Between a small motor and the brush roller of a robot vacuum, this gear passes the drive on in two steps. Heights are from the face of the pin's boss.

- It turns on a fixed steel pin of 2 mm. The cover lies at 10.9 mm.
- Motor pinion: acetal, 13 teeth, module 0.6, profile shift +0.35, 18.0 mm away, from −0.2 to 3.0 mm.
- Output wheel: acetal, 30 teeth, module 0.8, no shift, 18.8 mm away on the other side, from 6.4 to 10.6 mm. Its hub, 7.4 mm across, passes down beside this gear.
- Overall reduction: about 6.4 to 1.
- Load: 1,200 rpm and 0.1 N m peak at the output.
- Greased for life, in a closed case.
- 60,000 a year.

The centre distances give the teeth: 2 × 18/0.6 − 13 = 47 for the wheel and 2 × 18.8/0.8 − 30 = 17 for the pinion. Together they make 47/13 × 30/17 = 6.4. The wheel has a shift of −0.35 to balance the motor pinion's.

Both neighbours are acetal, so I mould this one in PA6; unlike plastics wear each other less. The output tooth sees 0.1/0.012 = 8.3 N, and on 4.2 mm of face, with a form factor of 0.3, that is 8 MPa.

The wheel is 2.7 mm thick and its tips reach 14.5 mm, just clear of the output hub. The pinion is 7.9 mm long. Solid, it would sink as it cools, so a ring-shaped recess nearly 7 mm deep leaves about 1.9 mm under the teeth and a thin sleeve round the pin. The bore is 2.12 mm, with a chamfer for finding the pin. The mould parts between wheel and pinion.

The model, in build123d:

```python
"""Roller idler gear. The face of the pin's boss lies at z = 2.4, and the cover at CASE_RIM."""

import math
from build123d import *

DRAFT = 0.6
CASE_RIM = 13.3
TIER_1 = (2.5, 5.2)
TIER_3 = (8.8, 13)
ROLLER_FIRST, ROLLER_STAGE = (0.6, 13, 47), (0.8, 17, 30)
SHIFT, BACKLASH = 0.35, 0.16  # in modules
PIN_D = 2
LEAD_IN = 0.3


def polar(radius, angle, centre=(0, 0)):
    return centre[0] + radius * math.cos(math.radians(angle)), centre[1] + radius * math.sin(math.radians(angle))


ADD = Mode.ADD
CUT = Mode.SUBTRACT


def disc(d, at=(0, 0)):
    with BuildSketch() as sketch:
        with Locations(at):
            Circle(d / 2)
    return sketch.sketch


def poly(*corners, r=0):
    turn = sum(a[0] * b[1] - a[1] * b[0] for a, b in zip(corners, corners[1:] + corners[:1]))
    with BuildSketch() as sketch:
        Polygon(*(corners if turn > 0 else corners[::-1]), align=None)
        if r:
            fillet(sketch.vertices(), r)
    return sketch.sketch


def teeth(module, count, shift, gap_behind=False):
    """A 20 degree involute gear with a tooth toward +x, or with a gap toward -x."""
    pitch, pressure = module * count / 2, math.radians(20)
    base, tip, root = pitch * math.cos(pressure), pitch + module * (1 + shift), pitch - module * (1.25 - shift)
    start = max(base, root)

    def half(r):
        roll = math.acos(min(base / r, 1))
        return math.degrees((math.pi / 2 + 2 * shift * math.tan(pressure) - BACKLASH / 2) / count + math.tan(pressure) - pressure - math.tan(roll) + roll)

    edges = []
    for k in range(count):
        a = 360 * k / count + (180 + 180 / count) * gap_behind
        rise, fall = ([polar(r, a + way * half(r)) for r in (start, (start + tip) / 2, tip)] for way in (-1, 1))
        after = a + 360 / count - half(start)
        gap = [fall[0], *([polar(root, a + half(start)), polar(root, after)] if root < base - 0.05 else []), polar(start, after)]
        edges += [Edge.make_three_point_arc(*rise), Edge.make_line(rise[2], fall[2]), Edge.make_three_point_arc(*fall[::-1]), *map(Edge.make_line, gap, gap[1:])]
    return Face(Wire(edges))


def outlines(sketches):
    faces = [f for s in (sketches if isinstance(sketches, list) else [sketches]) for f in s.faces()]
    return [f if f.normal_at().Z > 0 else -f for f in faces]


def pad(sketches, z0, z1, mode=ADD, draft=DRAFT, on=Plane.XY, r=0):
    """Extrudes from z0 to z1, narrowing toward z1 by the draft; r rounds the edges at z1."""
    blocks = [extrude(face, abs(z1 - z0), taper=draft, mode=Mode.PRIVATE).solid() for face in outlines(sketches)]
    if r:
        blocks = [b.fillet(r, b.edges().group_by(Axis.Z)[-1]) for b in blocks]
    places = on if isinstance(on, list) else [on]
    add([place * Pos(0, 0, z0) * (b if z1 > z0 else b.mirror(Plane.XY)) for b in blocks for place in places], mode=mode)


def prism(sketches, z0, z1, mode=ADD, on=Plane.XY):
    pad(sketches, min(z0, z1), max(z0, z1), mode, 0, on)


def holes(spots, d, z0, z1, on=Plane.XY):
    prism([disc(d, at) for at in spots], z0, z1, CUT, on)


def lead_in(spots, d, z, way, size=LEAD_IN, on=Plane.XY):
    """Chamfers the mouths of bores that run from z upward (1) or downward (-1)."""
    add([on * Solid.make_cone(d / 2 + size, d / 2 - 0.1, size + 0.1, Plane((x, y, z), z_dir=(0, 0, way))) for x, y in spots], mode=CUT)


def ring(section, mode=ADD, at=(0, 0), about=0, angle=360):
    """Revolves a section (radius, z) about an upright axis; an arc lies evenly about the direction 'about'."""
    face = poly(*section) if isinstance(section, list) else section
    turned = revolve(Plane.XZ * face, Axis.Z, angle, mode=Mode.PRIVATE)
    add(Location((*at, 0), about - angle / 2) * turned, mode=mode)


first = ROLLER_FIRST
second = ROLLER_STAGE
tier = TIER_1
top = TIER_3[1] + 0.1
shift = 0

with BuildPart() as gear:
    prism(teeth(first[0], first[2], -SHIFT, True), *tier)
    prism(teeth(second[0], second[1], shift), tier[1], top)
    if second[0] * second[1] > 12:
        ring([(2.4, top), (3.9, top), (3.8, tier[1] + 1), (2.5, tier[1] + 1)], CUT)
    holes([(0, 0)], PIN_D + 0.12, 0, CASE_RIM)
    lead_in([(0, 0)], PIN_D + 0.12, tier[0], 1)

result = gear.part
```
